Six link joints in the sewing head turn on this pin, 1,200 a year in all.

Each joint has a link 6.35 mm thick with a drawn-cup needle bearing in its eye, 10 mm outside, for a 6 mm shaft. The bearing has no inner ring. The pin is fixed at one end only, in a 5.98 mm hole in the neighbouring part, where it can go 6 mm deep. From that part's face to whatever retains the link there must be 7 mm.

The worst joint sees 200 N, reversing 2,200 times a minute, at the middle of the link. Grease is renewed by hand, and lint is everywhere. The pin must not work loose.

The needles roll directly on the pin, so its surface is a bearing race. I turn it from 16MnCr5, case-harden it and grind it to 6 mm. The core stays tough under the reversing load.

Under the head it is 13 mm long: 7 mm for the link and 6 mm in the hole. The 5.98 mm hole grips it with 0.02 mm of interference. Of the 7 mm the link fills 6.35, and the rest is end play, set by pressing the pin in over a gauge.

A head 10 mm in diameter and 3 mm high keeps the link on and gives the press a flat face. The other end has a 0.5 mm lead-in chamfer.

The load acts 3.5 mm from the hole: 0.7 N m, or 33 N/mm² in bending.

CAD program (build123d, mm):

```python
"""Link pin."""

from build123d import *

PIN_D = 6
LINK_STEP = 7
PIN_HEAD = (10, 3)
PIN_DEPTH = 6


def turned(*profile, mode=Mode.ADD):
    """A body of revolution about z from (radius, z) corners."""
    with BuildSketch(Plane.XZ) as face:
        Polygon(*profile, align=None)
    revolve(face.sketch, Axis.Z, mode=mode)


def headed_pin(length):
    r, (head, high) = PIN_D / 2, PIN_HEAD
    turned((0, -length), (r - 0.5, -length), (r, 0.5 - length), (r, 0), (head / 2, 0), (head / 2, high), (0, high))


with BuildPart() as pin:
    headed_pin(LINK_STEP + PIN_DEPTH)

result = pin.part
```
